This part carries a driven rear wheel on the frame's side plate; 40 a year.

Datum: the plate's outer face, outward positive.
- Plate: 10 mm thick, bore 206.4, eight M16 on a 240 circle.
- Gear reducer behind the plate: centred on a 90 mm spigot with a 90 × 2.5 O-ring, held by six M10 on a 176 circle. Its output sleeve, 56 mm, turns inside the part and reaches to 30.
- Wheel hub: lip seal on 110 mm at 35 to 47; two taper bearings of 80 mm bore, cones between 48 and 126, clamped by an M75 × 2 slotted nut with a tab washer.
- Planet carrier: spline of module 2, 34 teeth, 163 to 185, kept by a 62 mm circlip.
- A drive shaft, 37.5 mm at its largest, turns inside.

The wheel's middle is at 200 and bears 14 kN, more in ruts. The carrier's reaction is 3.9 kN m, at times half as much again. The hub runs in oil.

A 270 mm flange on an 80 mm shank would mean turning about 15 kg out of a 90 kg bar. So the blank is forged in 42CrMo4, rough-turned, quenched and tempered, and only then turned to size and splined, because quenching would warp a finished spline. The seal's seat is induction-hardened to 55 HRC, as lip and dust would groove the tempered steel; the seats for bearings and seal are ground.

The diameters step down outward, 110, 80, 75 and 72 mm, so seal, bearings, nut and carrier all slide on from the end. The bearing seats are 0.02 mm under size, because the nut clamps the cones. The bore is 40 mm and clears the drive shaft; up to 36 it is 60 mm, for the reducer's sleeve.

Bending is worst where the 80 mm seat begins: 14 kN × 152 mm / 47,100 mm³ = 45 MPa. A sharp corner there, against the 110 mm shoulder, would raise that about fourfold and could start a crack. So the corner has a radius of 2 mm, which holds the peak to about 2.3 × 45 = 104 MPa, and which the bearing's own corner of 2.5 mm clears. Torsion is worst in the 62.8 mm neck: 3.9 × 10⁶ / 40,600 = 96 MPa. The neck lies just under the spline's root so that the hob runs out, and it has a 3 mm fillet toward the nut's thread.

A slot for the washer's tongue runs on through the spline, so the washer can pass. A spigot in the plate's bore centres the flange.

The part in CadQuery (millimetres):

```python
"""Spindle."""

import math
import cadquery as cq

FRAME_T = 10
CLEAR = {4: 4.5, 5: 5.5, 6: 6.6, 8: 9, 10: 11, 12: 13.5, 16: 17.5, 20: 22}
SLIDING_SHAFT = -0.02


def broken(section):
    """A turned section, (diameter, z) or (diameter, z, chamfer), as points (radius, z) with the chamfers cut."""
    spots, points = [cq.Vector(p[0] / 2, p[1]) for p in section], []
    for k, corner in enumerate(section):
        ends = (spots[k - 1], spots[(k + 1) % len(spots)])
        cut = [spots[k] + (end - spots[k]).normalized() * corner[2] for end in ends] if len(corner) > 2 else [spots[k]]
        points += [(p.x, p.y) for p in cut]
    return points


def turned(section):
    return cq.Workplane("XZ").polyline(broken(section)).close().revolve(360, (0, 0, 0), (0, 1, 0))


def polar(radius, angle):
    return radius * math.cos(math.radians(angle)), radius * math.sin(math.radians(angle))


def bolt_circle(diameter, count, start=0):
    return [polar(diameter / 2, start + 360 * k / count) for k in range(count)]


def teeth(sketch, module, count, backlash, addendum=1, dedendum=1.25):
    """Involute teeth of 20 degrees, one of them on +x, drawn on the sketch."""
    pitch = module * count / 2
    base, tip, root = pitch * math.cos(math.radians(20)), pitch + addendum * module, pitch - dedendum * module

    def involute(r):
        angle = math.acos(base / max(r, base))
        return math.degrees(math.tan(angle) - angle)

    def half(r):
        return 90 / count - math.degrees(backlash / 2 / pitch) + involute(pitch) - involute(r)

    start, step = max(base, root), 360 / count
    flank = (3 * start + 2 * tip) / 5
    sketch = sketch.moveTo(*polar(root, -half(start)))
    for k in range(count):
        middle = 360 * k / count
        if start > root:
            sketch = sketch.lineTo(*polar(start, middle - half(start)))
        sketch = (
            sketch.threePointArc(polar(flank, middle - half(flank)), polar(tip, middle - half(tip)))
            .threePointArc(polar(tip, middle), polar(tip, middle + half(tip)))
            .threePointArc(polar(flank, middle + half(flank)), polar(start, middle + half(start)))
        )
        if start > root:
            sketch = sketch.lineTo(*polar(root, middle + half(start)))
        sketch = sketch.threePointArc(polar(root, middle + step / 2), polar(root, middle + step - half(start)))
    return sketch.close()


DRIVE_BORE = 206
DRIVE_BOLTS = bolt_circle(240, 8, 22.5)
TAPER = {30216: (80, 140, 28.25, 26, 22, 14.1, 21, 16, 14.2, -203, 224.3), 30212: (60, 110, 23.75, 22, 19, 11.8, 19, 14.93, 13.13, -170.2, 187.2),
         30208: (40, 80, 19.75, 18, 16, 9.4, 17, 13.86, 12, -131, 144.4)}


def tab_slot(cone, end):
    """The slot for the tab washer's tongue, from under the cone to past the shaft's end: as a key's sizes, and its middle."""
    start, end = cone - 3.5, end + 6
    return (10, 8, end - start, 4), (start + end) / 2


def keyway(key, z, shaft):
    width, height, length, depth = key
    return (
        cq.Workplane("YZ", origin=(shaft / 2 - depth, 0, 0))
        .center(0, z)
        .slot2D(length, width, 90)
        .extrude(height)
    )


SPINDLE_SPLINE = (2, 34)
SPLINE_PLAY = 0.08
SPINDLE_FLANGE, SPINDLE_RECESS, SPINDLE_SEAL, CONE_1, CUP_2 = 18, 36, 110, 48, 98
CONE_2 = CUP_2 + TAPER[30216][2]
CARRIER_Z, SPLINE_Z, CARRIER_TOP, SPINDLE_END = 142, 163, 185, 190
SPLINE_D, NECK_D, NECK_R = SPINDLE_SPLINE[0] * (SPINDLE_SPLINE[1] + 2), 62.8, 3  # the neck lets the hob run out
CLIP_SEAT, CARRIER_GROOVE = 59, (CARRIER_TOP - 0.1, CARRIER_TOP + 2.1)
REDUCER_SCREWS = bolt_circle(176, 6, 30)
REAR_CONE_SEAT = TAPER[30216][0] + SLIDING_SHAFT
SEAT_R = 2  # where bending is worst; the bearing's own corner of 2.5 clears it
SPINDLE = [(90, -FRAME_T + 2, 0.3), (96, -FRAME_T + 2), (96, -FRAME_T), (DRIVE_BORE, -FRAME_T, 1), (DRIVE_BORE, 0), (270, 0, 0.5), (270, SPINDLE_FLANGE, 1), (SPINDLE_SEAL, SPINDLE_FLANGE), (SPINDLE_SEAL, CONE_1, 2),
           (REAR_CONE_SEAT, CONE_1), (REAR_CONE_SEAT, CONE_2 - 4, 1), (71, CONE_2 - 4), (71, CONE_2), (75, CONE_2, 0.5), (75, CARRIER_Z, 1.2),
           (NECK_D, CARRIER_Z), (NECK_D, SPLINE_Z), (SPLINE_D, SPLINE_Z), (SPLINE_D, CARRIER_GROOVE[0], 1), (CLIP_SEAT, CARRIER_GROOVE[0]), (CLIP_SEAT, CARRIER_GROOVE[1]), (62, CARRIER_GROOVE[1]),
           (62, SPINDLE_END, 0.5), (40, SPINDLE_END), (40, SPINDLE_RECESS), (60, SPINDLE_RECESS), (60, -FRAME_T + 5), (90, -FRAME_T + 5)]
SPINDLE_SLOT = tab_slot(CONE_2, CARRIER_TOP)  # it runs on through the spline, so that the washer passes


def gaps(module, count, backlash, z, length):
    """What hobbing takes from a blank."""
    blank = cq.Workplane("XY", origin=(0, 0, z)).circle(module * (count + 2) / 2 + 1)
    return teeth(blank, module, count, backlash, addendum=1.05).extrude(length)


spindle = (
    turned(SPINDLE)
    .edges("%CIRCLE")
    .filter(lambda e: abs(e.Center().z - CARRIER_Z) < 0.1 and abs(e.radius() - NECK_D / 2) < 0.1)
    .fillet(NECK_R)
    .edges("%CIRCLE")
    .filter(lambda e: abs(e.Center().z - CONE_1) < 0.1 and abs(e.radius() - REAR_CONE_SEAT / 2) < 0.1)
    .fillet(SEAT_R)
    .cut(gaps(*SPINDLE_SPLINE, SPLINE_PLAY, SPLINE_Z, CARRIER_TOP - SPLINE_Z))
    .cut(keyway(*SPINDLE_SLOT, 75))
    .copyWorkplane(cq.Workplane("XY", origin=(0, 0, SPINDLE_FLANGE)))
    .pushPoints(DRIVE_BOLTS)
    .hole(CLEAR[16])
    .pushPoints(REDUCER_SCREWS)
    .hole(CLEAR[10])
)

result = spindle
```
